Three safety scanners hang under the deck of a driverless truck, each on its own holder; 3,000 holders a year. Sizes count from the scanner's upright axis and down from the deck's underside.

1. The scanner is 60 square and weighs 250 g. Its body lies 38 to 88 down, and its window 8 to 38 down.
2. It sees 270°; only the 90° sector behind it is blind, and the holder must stay inside that sector at window height.
3. Two M4 threads in its back face, 30 behind the axis, lie 64 down and 13 either side of the middle.
4. The deck is 15 thick, with two 5.5 holes 8 behind the axis and 13 either side. M5 x 20 screws come from above; no spanner reaches underneath.
5. The scan plane must not shift as the truck travels.

Back face and deck stand at right angles, so a single bend joins them. I laser-cut 3 mm S235 and fold it once, with an inside radius of 3: a leg 80 long behind the scanner and a foot of 39 under the deck.

The width follows from the view. At 30 behind the axis, the blind sector is 60 wide. The bracket is 48, or 39° either side against the 45° allowed, and still takes screws 26 apart. For 250 g this short, wide strip is stiff enough to hold the scan plane.

No spanner reaches the deck screws, so the foot has two 6.4 holes for self-clinching M5 nuts. The foot ends 3 below the deck, and a 20 mm screw 5 below it, which stays 3 above the window. The back leg has 4.5 clearance holes for the scanner's M4 screws.

The part in CadQuery (millimetres):

```python
"""Scanner bracket. An angle under the deck, z = 0, about the scanner's middle."""

import cadquery as cq

DECK_Z, DECK_T = 135, 15
UNDER_DECK = DECK_Z - DECK_T
SCANNER_W = 60
SCANNER_Z = 32
SCANNER_SCREW_Z = 56
BRACKET_T = 3
BRACKET_SCREWS = (-13, 13)
BRACKET_SCREW_X = -8
CLINCH_HOLE = 6.4
CLEAR = {3: 3.4, 4: 4.5, 5: 5.5, 6: 6.6, 8: 9, 10: 11, 12: 13.5}  # ISO 273

t, back = BRACKET_T, -SCANNER_W / 2
bottom = SCANNER_Z + 8 - UNDER_DECK

bracket = (
    cq.Workplane("XZ")
    .polyline([(6, 0), (back - t, 0), (back - t, bottom), (back, bottom), (back, -t), (6, -t)])
    .close()
    .extrude(24, both=True)
)
bracket = bracket.edges(cq.selectors.NearestToPointSelector((back, 0, -t))).fillet(t)
bracket = bracket.faces("<X").edges(">Z").fillet(2 * t)

bracket = (
    bracket.faces(">Z")
    .workplane(origin=(0, 0, 0))
    .pushPoints([(BRACKET_SCREW_X, y) for y in BRACKET_SCREWS])
    .hole(CLINCH_HOLE, t)
)
bracket = (
    bracket.faces("<X")
    .workplane(origin=(0, 0, 0))
    .pushPoints([(y, SCANNER_SCREW_Z - UNDER_DECK) for y in BRACKET_SCREWS])
    .hole(CLEAR[4], t)
)

result = bracket
```
